Needed: 4,000 a year, two for each cabinet cooler. A steel partition parts cabinet air at 35 °C from outdoor air at up to 55 °C, which is warmed further by a compressor. The lining goes on the partition's outdoor face and slows the heat.

Datum, in mm: x from the middle of a stiffening channel that runs up the face, y from the face, z from the unit's underside.

- The channel covers x -14 to 14.
- Condenser end plates stand at x ±170. One lining goes on each side of the channel.
- The face is flat from z 244 to 763.
- Four nuts, 7.9 across and 2 high, stand on it at x ±160, z 445 and 461.
- The condenser begins at y 35; the air for it rises through this gap.
- Damp air, no load.

Heat has to be slowed without choking the air behind the partition. Closed-cell foam takes up no water, sticks on by itself and is die-cut from sheet.

At 3 mm it adds about 0.003 / 0.04 = 0.075 m²K/W, where the bare steel adds almost nothing. It takes 3 of the 35 mm air gap, or 9%.

Each piece is 154 x 493. The width leaves 1 mm to the channel and 1 mm to the end plate, so it can be laid without trimming.

The nuts lie near the outer edge on both sides, so left and right would need different holes. I put both pairs into every piece instead: four holes of 10, which clear the nuts by 1 mm all round. Two holes in each piece stay empty, and one die serves both sides.

The part in OpenSCAD (millimetres):

```openscad
// Partition lining, drawn flat: the origin is the middle of the piece, x runs across, y up the unit (z in the brief) and z through the foam.

$fn = 96;

T = 1;  // panels; every inside bend radius is one thickness
TAB = 19;  // riveted or bolted flange, over the outside
TAB_HOLE = 11;  // its holes, from the outside of the bend
CASE_H = 746;
FLANGE = 20;  // both legs of the mounting angles
BOTTOM = FLANGE;
TOP = BOTTOM + CASE_H;
SHELF_LIP_Z = 254;
CHANNEL_W = 28;
LINING = 3;
COIL_L = 340;
EVAPORATOR_SCREWS_Z = [445, 461];

// The lining's centre: out from the middle of the coil, and up the machine
LINING_X = (COIL_L + CHANNEL_W) / 4;
LINING_Z = (SHELF_LIP_Z + TOP - TAB) / 2;
NUT_X = COIL_L / 2 + T - TAB_HOLE - LINING_X;

module pierce(places, d, reach = 5)
    for (place = places)
        translate([place[0], place[1], LINING])
            cylinder(d = d, h = 2 * reach, center = true);

// A flat sheet with rounded corners on z = 0.
module sheet(outer, thick, corner = 2)
    linear_extrude(thick)
        offset(r = corner)
            square([outer[0] - 2 * corner, outer[1] - 2 * corner], center = true);

// one die serves both sides of the channel
difference() {
    sheet([(COIL_L - CHANNEL_W) / 2 - 2, TOP - TAB - SHELF_LIP_Z], LINING);
    pierce([for (side = [-1, 1], z = EVAPORATOR_SCREWS_Z) [side * NUT_X, z - LINING_Z]], 10);
}
```
